Please design the lengthwise beam of a 14 t transfer cart's welded frame. We need 60 a year, two per cart.

Datum: middle of the length, top face, centreline. Twelve cross members hold it in notches 153 mm wide and 150 mm deep, at y ±525, ±825, ±1,115, ±1,335, ±1,600 and ±1,900. Its top must be flush with theirs, because the deck is welded across both. The end walls meet it at y ±2,116.

Wheels support it at y ±675 and ±1,750. The lift puts up to 29 kN on it at y ±1,225. A 60 mm cable tube crosses it level at y ±1,750, 55 mm below the top, and needs 1 mm of play. M6 hatch screws enter the top on the centreline at y ±575, ±775, ±1,650 and ±2,010. It works indoors.

The 29 kN acts between supports 1,075 mm apart, which gives 29 x 0.525 x 0.55 / 1.075 = 7.8 kN m. A 150 x 150 x 6 box has a section modulus of about 153 cm³, so it sees 51 MPa. S355 leaves ample room for welds and shocks.

The box fills the notch depth and leaves 1.5 mm a side for the section's tolerance. Being closed, it also resists twist when one wheel meets a step.

It is sawn to 4,232 mm, so that both end walls land on it. The tube's holes are 61 mm, with centres 54.5 mm below the top: the tube then lies on the bottom of the hole at its proper height. They sit at a support, where the bending is small. The eight M6 threads go straight into the 6 mm top wall, one diameter of engagement, so no nuts are needed inside.

The part in CadQuery (millimetres):

```python
"""Main beam, along y. The origin is in the middle of the section, 75 mm below the top face that the brief measures from."""

import cadquery as cq

LENGTH = 4500
END = LENGTH / 2
SKIN_T = 4
FRAME_TOP = 705
DRIVE_Y = 1750
CASTOR_Y = 675
SLOT_DEPTH = 130
BEAM = 150
BEAM_WALL = 6
BEAM_R = 12
CONDUIT_PLAY = 1
BEAM_LOW = FRAME_TOP - BEAM
STATION_HALF = 150
WAY_D = 60
CONDUIT_AT = (70, 650)
MEMBER_WAY_D, CONDUIT_HOLE_Z = WAY_D + CONDUIT_PLAY, CONDUIT_AT[1] + CONDUIT_PLAY / 2  # a conduit lies on the bottom of its holes
END_HATCH_W = 460
HATCH_SCREW_IN = 50
HATCH_SCREW = 6


def grid(dx, dy, x=0.0, y=0.0):
    return [(x + i * dx / 2, y + j * dy / 2) for i in ((-1, 1) if dx else (0,)) for j in ((-1, 1) if dy else (0,))]


END_HATCH_Y = DRIVE_Y - STATION_HALF + END_HATCH_W / 2
HATCHES = [(s * y, w) for y, w in ((END_HATCH_Y, END_HATCH_W), (CASTOR_Y, 2 * STATION_HALF)) for s in (-1, 1)]
BEAM_WAYS = grid(2 * DRIVE_Y, 0, 0, CONDUIT_HOLE_Z - BEAM_LOW - BEAM / 2)


def box_section(size, wall, r, length):
    outer = cq.Workplane("XY").box(size, length, size).edges("|Y").fillet(r)
    inner = cq.Workplane("XY").box(size - 2 * wall, length, size - 2 * wall).edges("|Y").fillet(r - wall)
    return outer.cut(inner)


hatch_screws = (
    cq.Workplane("XY")
    .pushPoints([p for y, w in HATCHES for p in grid(0, w - 2 * HATCH_SCREW_IN, 0, y)])
    .circle(HATCH_SCREW / 2)
    .extrude(BEAM / 2)
)
ways = cq.Workplane("YZ").pushPoints(BEAM_WAYS).circle(MEMBER_WAY_D / 2).extrude(BEAM, both=True)

result = box_section(BEAM, BEAM_WALL, BEAM_R, 2 * (END - SLOT_DEPTH - SKIN_T)).cut(hatch_screws).cut(ways)
```
